A toy tank's rubber belt runs round one of these at each end, driven at one and idling at the other. Measured outward from the belt's inner edge, the belt is 18 mm wide with a 1.3 mm web and has lugs inside it at 11.64 mm pitch along the web's middle, each 2 mm high and 3.2 mm long at its root, 2 mm at its tip; a 3 mm steel shaft, knurled at the driven end and grooved at the idling one, enters from the inboard side to 11 mm. A nylon bush of 6.25 mm bore supports the outboard end from 18.5 to 21 mm, and a disc with a 4.3 mm square seat, 1.9 mm deep, and a screw hole goes on at 21.3 mm. It turns at 770 rpm in water and sand, with 0.11 N m at stall; 400,000 a year.

Pitch sets the diameter. Eight lugs at 11.64 mm make a circle of 14.8 mm radius through the middle of the web, so the drum's surface lies at 14.2 mm. At stall the belt pulls 0.11 / 0.0148 = 7.4 N, shared by the lugs that are engaged at the time. The eight pockets are 2.6 mm deep, leaving 0.6 mm under each lug for grit.

Acetal runs well on nylon when wet and doesn't swell much, so the 6 mm journal is moulded on the drum itself. A low shoulder takes the end thrust, with 0.25 mm of play.

The pockets run the full length, so the drum draws straight out of the mould. Inside it is cored to a thin shell with a 1.6 mm end wall and four 1 mm webs, since a solid drum would shrink unevenly in the mould.

The shaft's bore is 2.95 mm, tight on the knurl or the grooves. A 4.2 mm square carries the disc, and the screw's pilot ends 2.2 mm short of the bore.

CAD program (build123d, mm):

```python
"""Drum. Drive and idler drum alike, pressed on the shaft's knurl or the pin's grooves; z = 0 is its open, inner end."""

import math
from build123d import *

THIN = 1.6
DRAFT = 1
FINE_DRAFT = 0.6  # in bores, on ribs and on running faces
PILOT = 1.75
DRUM_R = 14.2
BELT_X, BELT_W, BELT_WEB = 54, 18, 1.3  # middle, width and web; 90 Shore A
LUG_ROOT = 3.2
LUG_TIP = 2
POCKETS = 8
SHAFT_D = 3
SHAFT_X = 20
SHAFT_L = 36
PRESS = 0.05
END_PLAY = 0.25
GROOVE_H = 2.6
JOURNAL_D, DISC_SQUARE, DISC_SEAT = 6, 4.2, 1.9
END_DISC_X = 66.3
OUTER_X = 63.5


def rect(x0, y0, x1, y1, r=0):
    """A rectangle's outline; with r, rounded."""
    corners = [(x0 + r, y0 + r), (x1 - r, y0 + r), (x1 - r, y1 - r), (x0 + r, y1 - r)]
    return [(*c, r) for c in corners] if r else corners


def grown(outline, by):
    """An anticlockwise outline of corners or wheels, moved outward."""
    if len(outline[0]) == 3:
        return [(x, y, r + by) for x, y, r in outline]
    out = []
    for a, b, c in zip(outline[-1:] + outline, outline, outline[1:] + outline[:1]):
        p, q = (Vector(n[1] - m[1], m[0] - n[0]).normalized() for m, n in ((a, b), (b, c)))
        out.append(tuple(Vector(b) + (p + q) * (by / (1 + p.dot(q))))[:2])
    return out


def wraps(wheels):
    """For a band round these wheels: the angles at which it meets and leaves each."""
    leave = [math.atan2(b[1] - a[1], b[0] - a[0]) - math.acos((a[2] - b[2]) / math.dist(a[:2], b[:2])) for a, b in zip(wheels, wheels[1:] + wheels[:1])]
    return [(m, m + math.copysign((n - m) * math.copysign(1, w[2]) % math.tau, w[2])) for w, m, n in zip(wheels, leave[-1:] + leave, leave)]


def loop(outline, z=0):
    if len(outline[0]) == 2:
        return Wire.make_polygon([(*p, z) for p in outline])
    arcs = [[(x + r * math.cos(t), y + r * math.sin(t), z) for t in (m, (m + n) / 2, n)] for (x, y, r), (m, n) in zip(outline, wraps(outline))]
    return Wire([e for a, b in zip(arcs, arcs[1:] + arcs[:1]) for e in (Edge.make_three_point_arc(*a), Edge.make_line(a[2], b[0]))])


def lofted(sections):
    """A loft with flat faces through sections of as many corners each."""
    rings = [[Vector(p) for p in section] for section in sections]
    panels = [rings[0], rings[-1]]
    for low, high in zip(rings, rings[1:]):
        for a, b, c, d in zip(low, low[1:] + low[:1], high[1:] + high[:1], high):
            panels += [[a, b, c, d]] if abs((b - a).cross(c - a).normalized().dot(d - a)) < 1e-8 else [[a, b, c], [a, c, d]]
    return Solid(Shell([Face(Wire.make_polygon(panel)) for panel in panels]))


def prism(outline, z0, z1, draft=DRAFT):
    """A drafted extrusion: true at z0, narrowing toward z1."""
    ends = (outline, z0), (grown(outline, -abs(z1 - z0) * math.tan(math.radians(draft))), z1)
    if len(outline[0]) == 3:
        return Solid.make_loft([loop(*end) for end in ends], ruled=True)
    return lofted([[(*p, z) for p in corners] for corners, z in ends])


def peg(at, d, z0, z1, draft=DRAFT):
    """A drafted boss or a core pin: d at z0, narrowing toward z1."""
    plane, length = Plane((*at, z0), x_dir=(1, 0, 0), z_dir=(0, 0, z1 - z0)), abs(z1 - z0)
    if not draft:
        return Solid.make_cylinder(d / 2, length, plane)
    return Solid.make_cone(d / 2, d / 2 - length * math.tan(math.radians(draft)), length, plane)


def hole(at, d, z0, z1):
    return peg(at, d, z0, z1, 0)


def pilot(at, mouth, floor):
    """The hole for a tapping screw: PILOT across where the thread bites."""
    return peg(at, PILOT + 0.06, mouth, floor, FINE_DRAFT)


base, floor = BELT_X - BELT_W / 2, DRUM_R - GROOVE_H
flute = [(floor, -LUG_TIP / 2 - 0.2), (DRUM_R + 1, -LUG_ROOT / 2 - 0.5), (DRUM_R + 1, LUG_ROOT / 2 + 0.5), (floor, LUG_TIP / 2 + 0.2)]
top = END_DISC_X - base + DISC_SEAT
with BuildPart() as room:
    add(peg((0, 0), 2 * (DRUM_R - BELT_WEB), 0, BELT_W - THIN, FINE_DRAFT))
    with PolarLocations(0, POCKETS):
        add(prism(grown(flute, BELT_WEB), 0, BELT_W, -FINE_DRAFT), mode=Mode.SUBTRACT)
    with PolarLocations(0, POCKETS // 2):
        add(prism(rect(0, -0.5, DRUM_R, 0.5), 2, BELT_W, -FINE_DRAFT), mode=Mode.SUBTRACT)
with BuildPart() as drum:
    add(peg((0, 0), 2 * DRUM_R + 0.1, 0, BELT_W, FINE_DRAFT))
    with PolarLocations(0, POCKETS):
        add(prism(flute, 0, BELT_W, -FINE_DRAFT), mode=Mode.SUBTRACT)
    add(room.part, mode=Mode.SUBTRACT)
    add(peg((0, 0), JOURNAL_D, 0, BELT_W - 1, -FINE_DRAFT))
    add([peg((0, 0), JOURNAL_D + 2.4, BELT_W, OUTER_X - base - END_PLAY), hole((0, 0), JOURNAL_D, BELT_W, END_DISC_X - base)])
    chamfer(drum.faces().sort_by(Axis.Z)[-1].edges(), 0.25)
    add(prism(rect(-DISC_SQUARE / 2, -DISC_SQUARE / 2, DISC_SQUARE / 2, DISC_SQUARE / 2, 0.6), top - DISC_SEAT, top))
    chamfer(drum.faces().sort_by(Axis.Z)[-1].edges(), 0.25)
    add([hole((0, 0), SHAFT_D - PRESS, -1, SHAFT_X + SHAFT_L - base), pilot((0, 0), top, top - 10)], mode=Mode.SUBTRACT)
    add(peg((0, 0), SHAFT_D + 0.6, 0, 0.6, 30), mode=Mode.SUBTRACT)

result = drum.part
```
